A sliding cover, 3,000 a year, keeps room light out of the sample well of a bench spectrophotometer and must move with 6 N or less. In mm from the case's middle and the table, it runs on a floor of radius 1,223 about y 150, z -1,026, along a rail 2 wide and 2.5 high at x -8, in a recess that ends at x -3 on the right and y -168 in front and spreads on the left from x -177 at y -120 to x -198 at y 200. Shut, it covers the well from (-178,-160) to (-10,-10), with its rear under a fixed panel that starts at y 10 and whose ribs lie 7.8 above the floor, less 0.8 for a friction strip; slid back 148, it meets stops at y 192 and must free a cell holder that reaches back to y -23.

The cover must seal against light, slide without jamming and stay low enough for the panel behind it. It is injection moulded in PC-ABS V0, with a 2.5 mm skin curved to a radius of 1,230 mm.

Its edges turn down to the track, which makes it 7 mm deep. They close the gap to light and are also what it slides on. The rear end reaches y 44, so 34 mm stay under the panel when it is shut. That holds the rear down, but not the front: only the soft friction strip fills the 0.8 mm above the cover. If the grip is pulled up hard enough to crush it, the front edge, 211 mm from the rear one, can rise by 0.8 × 211 / 34 = 5 mm. The cover also bends: with a section of about 490 mm⁴ and a plastic of 2,400 MPa, each newton at the grip lifts it by a further 170³ / (3 × 2,400 × 490) = 1.4 mm, so a smaller gap under the panel would not hold it down. The rail is only 2.5 mm high, so the front notch can leave it, and a straight notch could come down on top of it, which lets in light. The foot of the front notch therefore widens at 45° from 2.6 to 4.2 mm. When the cover is shut, the recess lets its front stray sideways by less than 0.9 mm, and the notch finds the rail from up to (4.2 - 2) / 2 = 1.1 mm off, so the front drops back into place. The front wall of the recess then stands about 0.3 mm or less from the notch, so the wider foot lets in hardly more light.

Only two notches guide it, 2.6 mm wide, in the front and rear edges. With 0.6 mm of play over about 209 mm it can skew by 0.16°. The sides stay clear of the recess, so they cannot wedge.

A waved grip, 56 mm long and 9 mm high, stands near the front edge. With the lid open it stops about 17 mm short of the panel, which leaves room for a finger.

The part in build123d (millimetres):

```python
"""Lid."""

from functools import cache
from math import sqrt
from build123d import *

FIELD = (201, -168, 203, 890, 2900, 25, 5)  # outline of the case's top inside its rim; the recess is its left part
WIDEST_Y = 230
SKIN = 2.5
ARC_R, APEX_Y, APEX_Z = 1230, 150, 204  # the arc of the lid's top; levels are measured from it, and the lid runs on the one at TRACK
ARC_CENTRE = (0, APEX_Y, APEX_Z - ARC_R)
TRACK = -7
TRACK_X = -3
LID_TAIL = 44
LID_RAIL_X, LID_PLAY = -8, 0.35  # the rail alone guides the lid; its sides stay clear
GRIP_X, GRIP_Y, GRIP_L, GRIP_H = -46, -159, 56, 9
CUT, KEEP = Mode.SUBTRACT, Mode.INTERSECT


def arc_z(y, level=0):
    return ARC_CENTRE[2] + sqrt((ARC_R + level) ** 2 - (y - APEX_Y) ** 2)


def plan(outline, inset=0):
    half, front, rear, bow, flank, r_front, r_rear = outline
    with BuildSketch() as sketch:
        with Locations((0, rear - inset - 300)):
            Rectangle(600, 600)
        with Locations((0, front + bow)):
            Circle(bow - inset, mode=KEEP)
        for side in (-1, 1):
            with Locations(Location((side * (half - flank), WIDEST_Y), 90)):
                Circle(flank - inset, mode=KEEP)
        fillet(sketch.vertices().sort_by(Axis.Y)[:2], r_front - inset)
        fillet(sketch.vertices().sort_by(Axis.Y)[-2:], max(r_rear - inset, 2))
    return sketch.face()


def rect(x0, x1, y0, y1, r=0):
    with BuildSketch() as sketch:
        with Locations(((x0 + x1) / 2, (y0 + y1) / 2)):
            RectangleRounded(x1 - x0, y1 - y0, r) if r else Rectangle(x1 - x0, y1 - y0)
    return sketch.face()


def prism(face, z0, z1, draft=0):
    """The face, extruded from z0 to z1; it narrows toward z1."""
    face, way = face if face.normal_at().Z > 0 else -face, (0, 0, abs(z1 - z0))
    solid = Solid.extrude_taper(face, way, draft) if draft else Solid.extrude(face, way)
    return Pos(0, 0, z0) * (solid if z1 > z0 else solid.mirror(Plane.XY))


@cache
def below(level):
    """All that lies under a level of the top's arc."""
    with BuildPart() as part:
        with BuildSketch(Plane.YZ):
            with BuildLine():
                arc = ThreePointArc(*[(y, arc_z(y, level)) for y in (-320, 0, 320)])
                Polyline(arc @ 1, (320, 0), (-320, 0), arc @ 0)
            make_face()
        extrude(amount=340, both=True)
    return part.part


def track(inset, sides=0):
    """Plan of the recess in which the lid runs."""
    half, *rest = FIELD
    return (plan((half - 2.5 - sides, *rest), inset + 0.5) & rect(-300, TRACK_X - inset - sides, -300, 300)).face()


def lid_plan(inset):
    return (track(inset + 0.3, LID_PLAY) & rect(-300, 0, -300, LID_TAIL - inset)).face()


half = GRIP_L / 2
with BuildSketch() as grip:
    with BuildLine():
        for y in (-1.8, 1.8):
            Line((0.7 * half, y), (half, y))
            ThreePointArc((-0.7 * half, y), (0, y + 4.5), (0.7 * half, y))
            Line((-half, y), (-0.7 * half, y))
        for x in (-half, half):
            Line((x, -1.8), (x, 1.8))
    make_face()
    fillet(grip.vertices().filter_by(lambda v: abs(v.X) < half - 1), 15)
    fillet(grip.vertices().filter_by(lambda v: abs(v.X) > half - 1), 1.2)
with BuildPart() as part:
    add(prism(lid_plan(0), 155, 210, 0.6) & below(0))
    add(prism(lid_plan(SKIN - 0.3), 155, 210, 0.6) & below(-SKIN), mode=CUT)
    add(below(TRACK), mode=CUT)
    add(prism(rect(LID_RAIL_X - 1.3, LID_RAIL_X + 1.3, -200, 100), 140, 220) & below(TRACK + 2.8), mode=CUT)
    foot = (LID_RAIL_X, FIELD[1], arc_z(FIELD[1], TRACK))
    with BuildSketch(Plane(foot, (1, 0, 0), (0, ARC_CENTRE[2] - foot[2], foot[1] - APEX_Y))):  # square to the track
        Polygon((-2.6, -0.5), (2.6, -0.5), (0, 2.1), align=None)
    extrude(amount=5, both=True, mode=CUT)  # the front notch's foot widens to 4.2, to find the rail again after a lift
    add((Pos(GRIP_X, GRIP_Y) * prism(grip.face(), 160, 180, 2) & below(GRIP_H)) - below(-1))

result = part.part
```
